The motor of a string trimmer hangs in a plastic casing, and this part fixes its lower face to that casing. The face has a bearing boss 17.5 mm across and 4.5 mm high, two M4 threads 29 mm apart, and four 6 mm air holes on 15.5 mm radius, 60° either side of each thread. The casing's foot is level with the face and 58 mm across, with four bosses for 2.9 mm tapping screws on 25.3 mm radius, 45° either side of the threads. Spinning fan vanes pass 6 mm below the face. The motor weighs 0.38 kg and twists with up to 0.4 N m; ribs in the casing steady it sideways. Warm air and grass dust pass through. Two a year.

All the work is in one plane, so this is a laser-cut disc, tumbled to take off the burrs. The vanes settle its thickness. With 2 mm of plate and 2.4 mm of screw head, 1.6 mm is left before the vanes; a 3 mm plate would leave only 0.6. In 5052 aluminium 2 mm is ample for the torque, which puts 0.4 / (4 x 0.0253) = 4 N on each casing screw.

The disc is 58 mm across, flush with the casing's foot. A 17.8 mm hole fits over the bearing boss and centres the motor. The M4 holes are 4.5 mm and the outer four 3.2 mm, with 2.1 mm of metal left outside them. Four 6 mm holes continue the motor's own, so that its cooling air isn't shut off.

The model, in OpenSCAD:

```openscad
// Cutter plate. Its underside, toward the vanes, is at z = 0; the motor's face lies on its top, at z = 2.

$fn = 96;

SIDES = [1, -1];
CLEAR_2_9 = 3.2;
CLEAR_4 = 4.5;
NECK_R = 29;
NECK_SCREW_R = 25.3;
NECK_SCREWS = 4;
CUTTER_BOSS = 17.5;
CUTTER_SCREWS = 29;
CUTTER_PLATE_D = 2 * NECK_R;
CUTTER_PLATE_T = 2;
CUTTER_VENT_D = 6;

function polar(radius, angle) = [radius * cos(angle), radius * sin(angle)];

NECK_HOLES = [for (k = [0 : NECK_SCREWS - 1]) polar(NECK_SCREW_R, (k + 0.5) * 360 / NECK_SCREWS)];
CUTTER_HOLES = [for (s = SIDES) [0, s * CUTTER_SCREWS / 2]];
CUTTER_VENTS = [for (angle = [30, -30, 150, -150]) polar(CUTTER_SCREWS / 2 + 1, angle)];

module holes(d, points) {
    for (p = points)
        translate(p) circle(d = d);
}

module cutter_plate() {
    linear_extrude(CUTTER_PLATE_T)
        difference() {
            circle(d = CUTTER_PLATE_D, $fn = 192);
            holes(CLEAR_2_9, NECK_HOLES);
            circle(d = CUTTER_BOSS + 0.3);
            holes(CLEAR_4, CUTTER_HOLES);
            holes(CUTTER_VENT_D, CUTTER_VENTS);
        }
}

cutter_plate();
```
